A camera head on an outdoor robot needs a weatherproof skin in two halves, which meet in its middle plane. Both sides of the head have the same interfaces, half a turn apart. The datum is where the pan and tilt axes cross.

- Bracket face 37 mm out, with M4 threads at ±39 mm across and ±13 mm up.
- A 40 mm boss turns on the tilt axis, sealed by a ring 40 × 47 × 4 mm. A turning disc, 100 mm across, begins 65 mm out; the cameras that it carries swing past the neck 71.5 mm out.
- Neck ring: 136 mm register from 89 to 114 mm below, and 140 mm outside below that. Two radial M4 threads, 103 mm below, lie 30 degrees from the middle plane.
- Foam between the halves, squeezed to 2 mm.
- A motor inside reaches 64 mm from the pan axis up to 83 mm below the datum, and 62 mm up to 73 mm below.
- Sun, rain, 0 to 40 °C, knocks.
- 200 a year.

Since both sides have the same interfaces, one shape serves both, and 200 pieces a year come from a single mould. Moulding spreads the tool's cost over all of them and gives a smooth, closed skin. ASA withstands sun without paint.

The form follows what is inside. The neck is 140 mm across, to clear the motor and meet the ring. It then narrows to 122 mm and runs into a lying drum of 128 mm. The drum ends 63.5 mm out, 1.5 mm from the turning disc.

The wall is 3 mm, and the drum has 1 degree of draft along the tilt axis, the way the mould opens. Four wells reach in to the bracket, so the screws clamp solid plastic. The tilt seal sits in a 47 mm seat in the drum's end. Two radial holes in the skirt lie across the mould's pull and are drilled afterwards.

Over the register the skirt is only 2 mm thick, so some sink may show where it meets the full wall.

The model, in build123d:

```python
"""Head cover. The origin is on the pan axis, 162 mm below the datum; z points up, and the tilt axis runs along y."""

import math
from build123d import *

CLEAR = {2: 2.4, 3: 3.4, 4: 4.5, 5: 5.5, 6: 6.6, 8: 9, 10: 11}
TILT_H = 162
NECK_R, NECK_H, WAIST_R, WAIST_H, DRUM_R, DRUM_HALF, COVER_WALL = 70, 86, 61, 112, 64, 63.5, 3
DRAFT = 1
COVER_GAP = 2
WELL_R = 3.9
SEAM_H = 48
SEAM_GAP = 0.5
REGISTER_D = 136
REGISTER_H = 73
SKIRT_ANGLE = 30
BASE_FLOOR = 13
TILT_SEAL = (47, 4)
PULLEY_L = 18
TURRET_H = BASE_FLOOR + PULLEY_L
TURRET_L = 32
TURRET_T = 8
CHEEK_H = TURRET_H + TURRET_L
CHEEK_Y = 37
COVER_SCREWS = (78, 26)
DISC_BOSS = 40
UP = (0, 0, 1)
FORE = (1, 0, 0)
LEFT = (0, 1, 0)
RIGHT = (0, -1, 0)
STANDING = (Align.CENTER, Align.CENTER, Align.MIN)
HANGING = (Align.CENTER, Align.CENTER, Align.MAX)


def grid(pitch_x, pitch_y, x=0, y=0):
    """The corners of a rectangle of screws; a pitch of 0 gives a pair."""
    return sorted({(x + i * pitch_x / 2, y + j * pitch_y / 2) for i in (-1, 1) for j in (-1, 1)})


def ring(circle, count=4, start=45):
    """Evenly spaced points on a bolt circle."""
    turns = [math.radians(start + 360 * k / count) for k in range(count)]
    return [(circle / 2 * math.cos(a), circle / 2 * math.sin(a)) for a in turns]


def half_section(*corners):
    """Half the section of a round piece, from corners (radius, z) or (radius, z, chamfer)."""
    points = []
    for k, corner in enumerate(corners):
        here = Vector(*corner[:2])
        if len(corner) == 2:
            points.append(here)
            continue
        for other in (corners[k - 1], corners[(k + 1) % len(corners)]):
            points.append(here + (Vector(*other[:2]) - here).normalized() * corner[2])
    return Plane.XZ * Face(Wire.make_polygon(points))


def facing(point, way):
    """A place whose z axis points the given way; on upright faces its y axis points up."""
    across = Vector(UP).cross(Vector(way))
    return Location(Plane(point, x_dir=across if across.length else FORE, z_dir=way))


def skirt_screws(radius):
    """Round the neck ring, on each side of both seams between the covers, looking out."""
    ways = [Vector(ring(2, 1, seam + side * SKIRT_ANGLE)[0]) for seam, side in ((0, -1), (180, 1), (180, -1), (0, 1))]
    return [facing(way * radius + Vector(0, 0, CHEEK_H - TURRET_T / 2), way) for way in ways]


def neck_section(inset):
    skirt = SEAM_H + SEAM_GAP - inset
    with BuildSketch(mode=Mode.PRIVATE) as neck:
        Polygon((0, skirt), (NECK_R - inset, skirt), (NECK_R - inset, NECK_H), (WAIST_R - inset, WAIST_H), (WAIST_R - inset, TILT_H), (0, TILT_H), align=None)
        fillet(neck.vertices().filter_by(lambda v: NECK_H - 1 < v.Y < WAIST_H + 1), 30)
    return neck.sketch


def rebate_section():
    """The room of the neck ring's register in the covers; it runs out into their wall"""
    return half_section((0, SEAM_H), (REGISTER_D / 2, SEAM_H), (REGISTER_D / 2, REGISTER_H), (REGISTER_D / 2 - 2, REGISTER_H + 12), (0, REGISTER_H + 12))


def head_shape(inset):
    """An upright neck that narrows into a lying drum."""
    with BuildPart(mode=Mode.PRIVATE) as shape:
        revolve(Plane.XZ * neck_section(inset), Axis.Z)
        with BuildSketch(Plane.XY.offset(TILT_H)) as drum:
            crown, half = DRUM_R - inset, DRUM_HALF - inset
            end = crown - half * math.tan(math.radians(DRAFT))
            Polygon((0, -half), (end, -half), (crown, 0), (end, half), (0, half), align=None)
            fillet(drum.vertices().group_by(Axis.X)[1], 8 - inset)
        revolve(axis=Axis((0, 0, TILT_H), LEFT))
        fillet(shape.edges().filter_by(GeomType.BSPLINE), 5 + inset)
    return shape.part


def screw_wells(radius, start, length):
    """Drafted pegs at a cover's four screws, from a plane outward."""
    with BuildPart(mode=Mode.PRIVATE) as pegs:
        with Locations(facing((0, -start, TILT_H), RIGHT)), Locations(grid(*COVER_SCREWS)):
            Cone(radius, radius + length * math.tan(math.radians(DRAFT)), length, align=STANDING)
    return pegs.part


def seal_seat():
    """The room of a tilt seal in a cover"""
    with BuildPart(mode=Mode.PRIVATE) as room:
        with Locations(facing((0, -DRUM_HALF, TILT_H), RIGHT)):
            seat, width = TILT_SEAL[0] / 2, TILT_SEAL[1]
            add(Solid.revolve(half_section((0, 0), (seat + 0.5, 0), (seat, -0.5), (seat, -width), (0, -width)), 360, Axis.Z))
    return room.part


def cover_moulding():
    """One of two like halves that meet in the middle plane."""
    with BuildPart(mode=Mode.PRIVATE) as cover:
        add(head_shape(0))
        add(head_shape(COVER_WALL), mode=Mode.SUBTRACT)
        revolve(rebate_section(), Axis.Z, mode=Mode.SUBTRACT)
        split(bisect_by=Plane.XZ.offset(COVER_GAP / 2))
        add(screw_wells(WELL_R + 1.8, CHEEK_Y, DRUM_HALF - CHEEK_Y - 1))
        roots = cover.edges().filter_by(GeomType.CIRCLE).filter_by(lambda e: e.radius < 2 * WELL_R)
        fillet(roots.filter_by_position(Axis.Y, COVER_WALL - DRUM_HALF - 0.1, COVER_WALL - DRUM_HALF + 0.1), 1)
        add(screw_wells(WELL_R, CHEEK_Y + COVER_WALL, DRUM_HALF - CHEEK_Y), mode=Mode.SUBTRACT)
        with Locations(facing((0, -DRUM_HALF, TILT_H), RIGHT)):
            Cylinder(TILT_SEAL[0] / 2 + 2.5, TILT_SEAL[1] + 2, align=HANGING)
            Hole(DISC_BOSS / 2 + 1, TILT_SEAL[1] + 2)
            with Locations(grid(*COVER_SCREWS)):
                Hole(CLEAR[4] / 2, DRUM_HALF - CHEEK_Y)
        add(seal_seat(), mode=Mode.SUBTRACT)
    return cover.part


with BuildPart() as cover:
    add(cover_moulding())
    with Locations(skirt_screws(NECK_R)[:2]):
        Hole(CLEAR[4] / 2, 2 * COVER_WALL)  # drilled; these screws hold the seams shut

result = cover.part
```
